Background: a drone's carbon propellers are clamped on their motors by four screws each. This piece goes between the screw heads and the hub.

Needs, about the motor's axis:
- Hub: 38 mm across, 9 mm thick, with a 10.1 mm centre hole.
- Four M3 threads in the motor on a 23 mm circle, 6 mm deep, under a seat 34 mm across.
- Peak torque 3.5 N m, peak thrust about 63 N away from the motor.
- Up to 6500 rpm, so it must be light, balanced and smooth outside.
- Propellers are changed in the field with a hex key.
- Rain and dust.
- 540 a year.

Screw heads straight on carbon would bite into it, so a flat disc spreads their force over the hub. Its 34 mm diameter matches the motor's seat, so the hub is squeezed between equal faces.

Friction carries the torque. Four M3 screws at 0.8 N m pull about 1.3 kN each, 5.3 kN in all. At a friction of 0.15 and a radius of 11.5 mm that holds 9 N m, against 3.5.

The screws are countersunk and end flush. Their heads sink 1.9 mm, so the plate is 2.5 mm thick. An 8 mm hole in the middle takes out metal that lies over the hub's bore and bears on nothing.

It is laser cut from 6061, countersunk, tumbled to take off the edges, and anodised.

The model, in build123d:

```python
"""Propeller plate."""

from math import cos, radians, sin
from build123d import *

HANG = (Align.CENTER, Align.CENTER, Align.MAX)
CLEAR = {3: 3.4, 4: 4.5, 6: 6.6, 8: 8.4}
PROP_PCD = 23
PROP_PLATE_D = 34
PROP_PLATE_T = 2.5


def facing(point, way):
    """A place at the point whose z looks that way."""
    return Plane(point, z_dir=way).location


def ring(diameter, count=4, start=45):
    return [(diameter / 2 * cos(radians(start + 360 * k / count)), diameter / 2 * sin(radians(start + 360 * k / count))) for k in range(count)]


def sink(d, depth):
    """A round hole down from each active location."""
    Cylinder(d / 2, depth, align=HANG, mode=Mode.SUBTRACT)


def plain(at, along, d, depth, **more):
    return {"at": tuple(at), "along": tuple(along), "d": d, "depth": depth, **more}


def drill(holes):
    """Cuts a list of drilled, tapped and reamed holes; threads stand at their major diameter."""
    for hole in holes:
        with Locations(facing(hole["at"], -Vector(hole["along"]))):
            sink(hole.get("ream", hole["d"]), hole["depth"])
            if "tap" in hole:
                sink(hole["tap"], hole["tap_depth"])
            if "countersink" in hole:
                Cone(0, hole["countersink"] / 2, hole["countersink"] / 2, align=HANG, mode=Mode.SUBTRACT)


PROP_PLATE_HOLES = [plain((x, y, PROP_PLATE_T), (0, 0, -1), CLEAR[3], PROP_PLATE_T + 2, countersink=6.72) for x, y in ring(PROP_PCD)]  # ISO 10642 M3
drilled = True

with BuildPart() as plate:
    with BuildSketch():
        Circle(PROP_PLATE_D / 2)
        Circle(4, mode=Mode.SUBTRACT)
    extrude(amount=PROP_PLATE_T)
    drill(PROP_PLATE_HOLES if drilled else [])

result = plate.part
```
